A connector box sits on the flat top of an actuator's housing and must keep wash-down water out, to IP65. The joint is 32 mm long and 100 wide, but 2 mm chamfers along the housing's sides leave only 96 of that width flat. Taking its centre as zero, the box's open room is 21.5 long and 73 wide, shifted 1.75 mm toward the rear. At 43 mm to either side the box stands on a raised metal land, 27 long and 7 wide with round ends, through which its screw and dowel pass. The lands hold the faces 0.8 mm apart. The box comes off for repairs. Design the seal for this joint; 300 a year are wanted.

The gap is fixed at 0.8 mm by metal, so the seal's thickness alone sets its squeeze. A 1 mm silicone sheet is pressed by a fifth, enough to seal without relying on how hard the screws are pulled. Silicone recovers well after long squeezing and stands the heat near a motor.

It is a flat sheet piece, cut by laser, so it needs no die. The outline is a plain 32 x 100 rectangle. The middle opening follows the room, and leaves 3.5 mm of seal at the rear and 7 at the front.

Two slots go round the lands with 0.3 mm of play all round, so the sheet can't creep under the metal and lift the box. Screws and dowels pass inside the lands and need no holes of their own. Between slot and room 2.7 mm of seal remains, and 2.2 mm between the slots' ends and the outer edge. Outside each slot the sheet is 3.2 mm wide, but its last 2 mm lie over the housing's chamfer and only 1.2 are pressed. That strip merely shields the land; the unbroken band round the room keeps the water out.

The model, in build123d:

```python
"""Box gasket. X points rearward from the middle of the joint's rear edge, so the joint's centre is at X = -16; Z is up from the underside."""

from build123d import *

GASKET_T = 1
BLOCK_W = 100
BOX_L = 32
BOX_SCREW_S = 9.5
BOX_SCREW_Y = 43
BOX_WALL = 3.5
BOX_FRONT_WALL = 7
BOX_ROOM_W = 73
BOX_ROOM_R = 3.5
LAND_L, LAND_W = 27, 7  # the box stands on two lands, which set its gasket's squeeze
GASKET_PLAY = 0.6
BOX_SCREWS = [(BOX_SCREW_S, side * BOX_SCREW_Y) for side in (-1, 1)]
LANDS = [(-BOX_L / 2, y) for _, y in BOX_SCREWS]
BOX_ROOM_L = BOX_L - BOX_WALL - BOX_FRONT_WALL
BOX_ROOM_X = -BOX_WALL - BOX_ROOM_L / 2

with BuildPart() as gasket:
    with BuildSketch():
        with Locations((-BOX_L / 2, 0)):
            RectangleRounded(BOX_L, BLOCK_W, 1)
        with Locations((BOX_ROOM_X, 0)):
            RectangleRounded(BOX_ROOM_L, BOX_ROOM_W, BOX_ROOM_R, mode=Mode.SUBTRACT)
        with Locations(LANDS):
            SlotOverall(LAND_L + GASKET_PLAY, LAND_W + GASKET_PLAY, mode=Mode.SUBTRACT)
    extrude(amount=GASKET_T)

result = gasket.part
```
